Children choose and swap the look of their prosthetic arm, and this is the upper cover of the forearm, taken off by hand to reach the charging socket. Three magnets of 6 × 3 mm, stepped to 4.5 mm over the last 1 mm, sit in 8.6 mm posts on the case below, 30, 77 and 95 mm behind the wrist datum, with their ends 19 mm above the forearm's axis, and each pulls its partner in the cover with about 7 N. The cover meets a lower one along a seam 1 mm above the axis, stops short of the turning hand, whose own cover starts 0.6 mm in front of the datum, reaches back over a case 62 mm wide at 137 mm, and clears a rubber tab whose top stands 26.4 mm above the axis at 107 mm; it takes knocks and sweat, and 50 are made a year, in changing sizes.

Three magnet pairs hold the cover with about 21 N, which a hand can lift off. Each magnet sits in a boss whose 9.1 mm cup slips 1.2 mm over the case's post, so the posts take sideways knocks and the magnets only hold it down. The cover's magnets are stepped like the case's, and a ring of ABS, 8.8 mm across and 1 mm thick, is cemented into each cup under the magnet's shoulder: it keeps the magnet in if its glue lets go, as a child could swallow it.

The shell is ABS, printed because 50 a year in changing sizes can't pay for a mould. It stands on its wrist end in the printer, so the long crown shows no steps, and is then sanded and painted.

The plain wall is 2.1 mm thick. A raised plate brings it to 3.1 mm and a ridge to 4.1 mm, which gives the armour look. Chevron openings show the colour of the case.

Near the elbow a slot crosses the crown and runs out in a groove on each side, where 1.4 mm of wall is left. That is the weakest place, accepted for the look. The crown is about 147 mm long, and the front edge ends 0.9 mm short of the hand's cover.

CAD program (build123d, mm):

```python
"""Forearm top shell."""

import functools
import math
from bisect import bisect
from itertools import accumulate
from build123d import *

CUT, KEEP, ADD = Mode.SUBTRACT, Mode.INTERSECT, Mode.ADD
FAR = 90
LIP = 0.8
BOND = 0.2
MAGNET_D = 6
MAGNET_H = 3
MAGNET_STEP_H = 1
MAGNET_POCKET = MAGNET_D + BOND
MAGNET_CAP_T = MAGNET_STEP_H
POST_CUP = 9.1
POST_BOSS = 11.5
POST_LAP = 1.2
FOREARM_ROWS = [(-150, 33.2, 33.6, -33, 2.1, 2, 0, 0), (-133, 33.2, 33.4, -33, 2.1, 2, 0, 0), (-112, 32.2, 32.2, -30.4, 2.2, 2, 0, 0), (-100, 30.8, 31, -28.6, 2.3, 2, 0, 0), (-85, 28.6, 28.4, -26, 2.4, 2, 0, 0), (-67, 26.8, 26, -24, 2.5, 2, 0, 0),
                (-45, 25.2, 24.4, -22.4, 2.5, 2, 0, 0), (-27, 24.6, 24, -22, 2.6, 2, 0, 0), (-14, 24.3, 23.8, -21.8, 2.6, 2, 0, 0), (-6, 22.9, 22.2, -21.2, 2.5, 2, 0, 0), (1, 19, 19, -18.8, 2.1, 2, 0, 0)]
SHELL_WALL = 1.8
SHELL_SEAM = 1
SEAM_GAP = 0.3
SHELL_END = -0.3
TOP_RISE, PLATE_RISE, RIDGE_RISE, GROOVE_FLOOR, FACET_FLOOR, BEVEL = 0.3, 1.3, 2.3, -0.4, 0.5, 1.2
REAR_EDGE, SLOT_REAR, SLOT_FRONT = (-135.4, 0.44, 0.34), (-118, 0.5, 0.35), (-113, 0.5, 0.35)
BRIDGE_ANGLE = 19  # degrees about the axis, up from its level; below this the slot runs out as a groove
ARROW = [(-109.5, 0), (-102.5, 6.2)]
ARMOUR_PLATE = [(-102, 0), (-95.5, 11), (-87, 20.5), (-79, 25), (-58, 23.4), (-46, 23), (-26, 21), (-2, 17.5), (30, 17.5), (30, 0)]
RIDGE = [(-90.5, 0), (-85.5, 12), (-79.5, 20), (-69, 20), (-61, 13.4), (-35, 12), (-18, 11.5), (-4, 13.5), (-4, 0)]
RIDGE_FACET, RIDGE_FACET_FLOOR = [(-84, 0), (-79.5, 12.5), (-74.5, 17.5), (-70, 17.5), (-62, 11), (-56.5, 11), (-65.5, 0)], 1.5
SIDE_LINE = [(-67, 21.6), (-46, 21), (-14, 17.2), (-14, 16.2), (-46, 20), (-67, 20.6)]
SIDE_TICKS = [[(-74.5, 10.5), (-73, 10.5), (-69.5, 19), (-71, 19)], [(-46.5, 9), (-45, 9), (-48, 17), (-49.5, 17)]]  # x and z
WRIST_FACET = [(-23, 0), (-20.5, 8), (-7, 11), (30, 11), (30, 0)]
VENTS, VENT_W, VENT_SWEEP = [(-68, 11.6), (-58.5, 10.8), (-49, 10)], 5, 9.5
DIMPLES, DIMPLE_R, DIMPLE_DEPTH = [(-68, 25.6), (-43.5, 23.8)], 2.4, 0.5
TOP_MAGNETS, TOP_MAGNET_Z = [(-95, 0), (-77, 0), (-30, 0)], 19


def polar(r, degrees, centre=(0, 0)):
    return centre[0] + r * math.cos(math.radians(degrees)), centre[1] + r * math.sin(math.radians(degrees))


def smooth(rows, s):
    """The row at s on a curve through rows that never overshoots them; the first number of a row is its place."""
    k = min(max(bisect([r[0] for r in rows], s) - 1, 0), len(rows) - 2)
    rates = [[(v - u) / (b[0] - a[0]) for u, v in zip(a, b)] for a, b in zip(rows, rows[1:])]
    slopes = [rates[0], *([2 * p * q / (p + q) if p * q > 0 else 0 for p, q in zip(a, b)] for a, b in zip(rates, rates[1:])), rates[-1]]
    h = rows[k + 1][0] - rows[k][0]
    t = (s - rows[k][0]) / h
    return [(1 + 2 * t) * (1 - t) ** 2 * a + t * (1 - t) ** 2 * h * p + t * t * (3 - 2 * t) * b + t * t * (t - 1) * h * q for a, b, p, q in zip(rows[k], rows[k + 1], slopes[k], slopes[k + 1])]


def section(x, half, top, bottom, n_top, n_bottom, side, mid, count=24):
    """A closed outline across X; fullness 2 is an ellipse, 4 nearly square."""
    fine = []
    for k in range(721):
        c, s = polar(1, k / 2 - 90)
        n, high = (n_top, top - mid) if s > 0 else (n_bottom, mid - bottom)
        r = (abs(c) ** n + abs(s) ** n) ** (-1 / n)
        fine.append(Vector(x, side + half * r * c, mid + high * r * s))
    run = [0, *accumulate((b - a).length for a, b in zip(fine, fine[1:]))]
    spots = [(bisect(run, s := run[-1] * k / count) - 1, s) for k in range(count)]
    points = [fine[i] + (fine[i + 1] - fine[i]) * ((s - run[i]) / (run[i + 1] - run[i])) for i, s in spots]
    return Wire([Edge.make_spline(points, periodic=True, parameters=list(range(count + 1)))])


def section_at(rows, x, grow):
    """The outline at x of a skin through rows, grown or shrunk all round."""
    rows = [(*r[:6], r[6] if len(r) > 6 else 0, r[7] if len(r) > 7 else (r[2] + r[3]) / 2) for r in rows]
    row, ahead = smooth(rows, x), smooth(rows, x + 0.1)
    for i, way in ((1, 1), (2, 1), (3, -1)):
        row[i] += way * grow * math.hypot(1, (ahead[i] - row[i]) / 0.1)
    return section(*row)


def skin(rows, grow=0.0, count=14):
    """A smooth solid along X through rows."""
    return Solid.make_loft([section_at(rows, rows[0][0] + (rows[-1][0] - rows[0][0]) * k / (count - 1), grow) for k in range(count)])


def lip_prism(rows, x, grow, length):
    """A straight run of a skin's outline at x; it squares an edge that would end as a feather."""
    return Pos(-length / 2, 0, 0) * Solid.extrude(Face(section_at(rows, x, grow)), Vector(length, 0, 0))


@functools.cache
def forearm_skin(grow=0.0):
    return skin(FOREARM_ROWS, grow, count=22)


def brick(xs, ys, zs):
    """A box between two values on each axis."""
    return Solid.make_box(*(abs(b - a) for a, b in (xs, ys, zs)), Plane((min(xs), min(ys), min(zs))))


def block(xs, ys, zs, mode=ADD, at=Location()):
    add(at * brick(xs, ys, zs), mode=mode)


def both(size):
    return -size / 2, size / 2


def across(outline, ys, mode=ADD, at=Location()):
    """Extrudes an outline drawn in x and z between two values of y."""
    return extrude((at * Plane.XZ.offset(-max(ys)).location) * outline, amount=abs(ys[1] - ys[0]), dir=Plane(at).y_dir * -1, mode=mode)


def upward(outline, zs, mode=ADD):
    """Extrudes an outline drawn in x and y between two heights."""
    return extrude(Pos(0, 0, min(zs)) * outline, amount=abs(zs[1] - zs[0]), dir=(0, 0, 1), mode=mode)


def along(outline, xs, mode=ADD):
    """Extrudes an outline drawn in y and z between two values of x."""
    return extrude(Plane.YZ.offset(min(xs)) * outline, amount=abs(xs[1] - xs[0]), dir=(1, 0, 0), mode=mode)


def outline(points):
    """A flat polygon, counter-clockwise."""
    turn = sum(a[0] * b[1] - a[1] * b[0] for a, b in zip(points, [*points[1:], points[0]]))
    return Face(Wire.make_polygon(points if turn > 0 else points[::-1]))


def mirrored(half):
    """A polygon from its half on the +y side."""
    return outline([*half, *((x, -y) for x, y in half[::-1] if y)])


def crown(rows, x, y):
    """The height of a skin above the point x, y."""
    _, half, top, _, n, _, _, mid = smooth(rows, min(x, rows[-1][0]))
    return mid + (top - mid) * max(1 - abs(y / half) ** n, 0) ** (1 / n)


def terrace(rows, half, lean, floor):
    """A prism that meets a skin along the outline half and its mirror image; its walls lean toward +x by lean, which bevels the step."""
    foot = mirrored([(x - lean * (crown(rows, x, y) - floor), y) for x, y in half])
    return Solid.extrude(Pos(0, 0, floor) * foot, Vector(lean, 0, 1) * FAR / 2)


def sector(r0, r1, start, end):
    with BuildSketch() as s:
        with BuildLine():
            CenterArc((0, 0), r1, start, end - start)
            if r0:
                CenterArc((0, 0), r0, start, end - start)
            for a in (start, end):
                Line(polar(r0, a), polar(r1, a))
        make_face()
    return s.sketch


def magnet_cups(places, z, way, inside):
    """Bosses in a shell that slip over the case's posts; each has a magnet, whose shoulder is caught under a cap. way is 1 for a shell above."""
    add(inside & Compound([Solid.make_cylinder(POST_BOSS / 2, FAR / 2, Plane((x, y, z - way * POST_LAP), z_dir=(0, 0, way))) for x, y in places]))
    for x, y in places:
        cup, pocket, floor = POST_CUP / 2, MAGNET_POCKET / 2, MAGNET_H + BOND / 2
        profile = [(0, -POST_LAP), (cup + 0.3, -POST_LAP), (cup, 0.3 - POST_LAP), (cup, MAGNET_CAP_T), (pocket, MAGNET_CAP_T), (pocket, floor), (0, floor)]
        revolve(Pos(x, y, z) * (Plane.XZ * outline([(r, way * h) for r, h in profile])), Axis((x, y, 0), (0, 0, 1)), mode=CUT)


def ahead_of(x, sweep, rake):
    """All that lies on the wrist's side of a chevron."""
    plan = mirrored([(x, 0), (x + sweep * FAR / 2, FAR / 2), (FAR, FAR / 2), (FAR, 0)])
    return Solid.extrude(plan, Vector(-rake, 0, 1) * FAR / 2)


floor = SHELL_SEAM + 5
step = lambda half, lean: terrace(FOREARM_ROWS, half, lean, floor)
with BuildPart() as shell:
    add(forearm_skin(TOP_RISE))
    add(forearm_skin(PLATE_RISE) & step(ARMOUR_PLATE, BEVEL))
    add(forearm_skin(RIDGE_RISE) & step(RIDGE, BEVEL / 2))
    add(step(WRIST_FACET, -BEVEL) - forearm_skin(FACET_FLOOR), mode=CUT)
    add(step(RIDGE_FACET, -BEVEL / 2) - forearm_skin(RIDGE_FACET_FLOOR), mode=CUT)
    slot = ahead_of(*SLOT_REAR) - ahead_of(*SLOT_FRONT)
    add(slot - forearm_skin(GROOVE_FLOOR), mode=CUT)
    add(slot & along(sector(0, FAR / 2, BRIDGE_ANGLE, 180 - BRIDGE_ANGLE), (-2 * FAR, 0), Mode.PRIVATE), mode=CUT)
    with BuildSketch() as vents:
        add([mirrored([(x, 0), (x + VENT_SWEEP, half), (x + VENT_SWEEP + VENT_W, half), (x + VENT_W, 0)]) for x, half in VENTS])
        add(mirrored(ARROW))
        fillet(vents.vertices(), 0.6)
    upward(vents.sketch, (floor, FAR), CUT)
    for x, y in DIMPLES:
        z = crown(FOREARM_ROWS, x, y)
        out = Vector(0, crown(FOREARM_ROWS, x, y - 0.05) - crown(FOREARM_ROWS, x, y + 0.05), 0.1).normalized() * (DIMPLE_R - DIMPLE_DEPTH)
        with Locations(*((x, side * (y + out.Y), z + out.Z) for side in (1, -1))):
            Sphere(DIMPLE_R, rotation=(0, 90, 0), mode=CUT)
    lines = [upward(outline([(x, side * y) for x, y in SIDE_LINE]), (floor, FAR), Mode.PRIVATE) for side in (1, -1)]
    for marks in (lines, [across(outline(tick), both(FAR), Mode.PRIVATE) for tick in SIDE_TICKS]):
        add(Compound(marks) - forearm_skin(0.1), mode=CUT)
    add(forearm_skin(-SHELL_WALL), mode=CUT)
    add(ahead_of(*REAR_EDGE), mode=KEEP)
    block((-2 * FAR, SHELL_END), both(FAR), (SHELL_SEAM + SEAM_GAP / 2, FAR), KEEP)
    add(lip_prism(FOREARM_ROWS, SHELL_END - LIP, -SHELL_WALL, 4), mode=CUT)
    magnet_cups(TOP_MAGNETS, TOP_MAGNET_Z, 1, forearm_skin(-SHELL_WALL / 2))

result = shell.part
```
